Design the ledge on which one end of a serving robot's tray rests. There are four in each robot, 8,000 a year, all in view.

Take the tray's underside as z = 0 and measure outward from the column's face. The tray's steel carrier has its underside at z = −2 and ends 8 mm from the face. It has M4 nuts 20 mm out, at x = ±68, and its side flanges leave 156 mm between them. The distance between the columns can vary by 2 mm either way.

The column's strong part is a metal channel 7 mm behind the face, with M5 nuts at x = ±35, z = −20. In front of it lies a plastic cover with slots there, 11 wide and 15 high, which must not be clamped. Screws are driven from the tray's side. With all dishes at one end, the ledge takes 120 N.

The load must reach the metal channel without squeezing the plastic. So the leg has two reamed 8 mm holes for pressed-in steel spacers, which pass through the cover's slots and stand on the channel.

The bracket is an angle, laser-cut and bent from 3 mm steel. Its ledge is 150 mm wide, 3 mm clear of the carrier's flanges on each side, and reaches 34 mm out. If the 120 N acted right at its tip, that would make 4.1 N m. At the spacers' holes 120 mm of width remain, or 180 mm³, so the stress is 23 MPa.

The leg reaches down to z = −30 in the middle, where the screws are, and is cut back to z = −17 at its ends.

For the carrier's screws there are two slots, 9 by 5 mm, lengthways to the robot. An M4 screw can move 2.5 mm either way in them, which takes up the columns' variation. The reamed holes are masked while the part is powder-coated black.

The model, in build123d:

```python
"""Tray bracket. As it stands at the back, with the tray's underside at z = 0 and the column's face at y = 206; outward from the face is -y. Its slots take up the distance between the columns."""

from build123d import *

GAP = 0.5
COLUMN_Y = 206
LEDGE_T, LEDGE_SIZE, LEDGE_LEG, LEDGE_SCREW, LEDGE_SLOT = 3, (150, 34), (30, 17), (68, 186), 9  # the bracket on which a carrier's end lies
LEDGE_BOLT = (35, 20)  # beside the middle, and under the tray
SPACER_D = 10
SPACER_SHANK = 8
SHEET_T = 2
CLEAR = {2.2: 2.6, 3: 3.4, 3.5: 4, 4: 4.5, 5: 5.5, 6: 6.6, 8: 9}  # clearance holes, ISO 273 medium
Y = Vector(0, 1, 0)
Z = Vector(0, 0, 1)
CUT, KEEP = Mode.SUBTRACT, Mode.INTERSECT
LOW = (Align.CENTER, Align.CENTER, Align.MIN)
FAR = 300


def span(width, middle=0):
    return middle - width / 2, middle + width / 2


def mirrored(*points):
    return [(s * x, y) for x, y in points for s in (1, -1)]


def facing(point, way):
    """A place whose z points along way."""
    return Plane(origin=point, z_dir=way).location


def rods(d, points, way, length, mode=Mode.ADD, tip=None):
    """Cylinders from points along way; cones, if the diameter at the tip is given."""
    with Locations(*[facing(p, way) for p in points]):
        if tip is None:
            Cylinder(d / 2, length, align=LOW, mode=mode)
        else:
            Cone(d / 2, tip / 2, length, align=LOW, mode=mode)


def bent(points, t, plane):
    """The section of a strip bent along the middle line through points; the inner radius is one thickness."""
    p = [Vector(*q) for q in points]
    ways = [(b - a).normalized() for a, b in zip(p, p[1:])]
    pairs = list(zip(ways[:1] + ways, ways + ways[-1:]))
    shifts = [Z.cross(a + b) * (t / 2 / (1 + a.dot(b))) for a, b in pairs]
    with BuildSketch(plane) as section:
        Polygon(*[q - s for q, s in zip(p, shifts)], *[q + s for q, s in zip(p, shifts)][::-1], align=None)
        for q, s, (a, b) in list(zip(p, shifts, pairs))[1:-1]:
            inward = s if a.cross(b).Z > 0 else -s
            fillet(section.vertices().sort_by_distance(q + inward)[0], t)
            fillet(section.vertices().sort_by_distance(q - inward)[0], 2 * t)
    return section.sketch


t, (deep, shallow) = LEDGE_T, LEDGE_LEG
x, y, z, full = LEDGE_SIZE[0] / 2, COLUMN_Y - t / 2, -SHEET_T - t / 2, LEDGE_BOLT[0] + SPACER_D
with BuildPart() as bracket:
    extrude(bent([(COLUMN_Y - LEDGE_SIZE[1], z), (y, z), (y, -deep)], t, Plane.YZ), amount=x, both=True)
    with BuildSketch(Plane.XZ):
        Polygon((-x, 0), (-x, -shallow), (-full, -deep), (full, -deep), (x, -shallow), (x, 0), align=None)
    extrude(amount=FAR, both=True, mode=KEEP)
    with BuildSketch():
        with Locations(*mirrored(LEDGE_SCREW)):
            SlotOverall(LEDGE_SLOT, CLEAR[4] + GAP, rotation=90)
    extrude(amount=-SHEET_T - t, mode=CUT)
    rods(SPACER_SHANK, [(v, COLUMN_Y, -LEDGE_BOLT[1]) for v in span(2 * LEDGE_BOLT[0])], -Y, t, CUT)

result = bracket.part
```
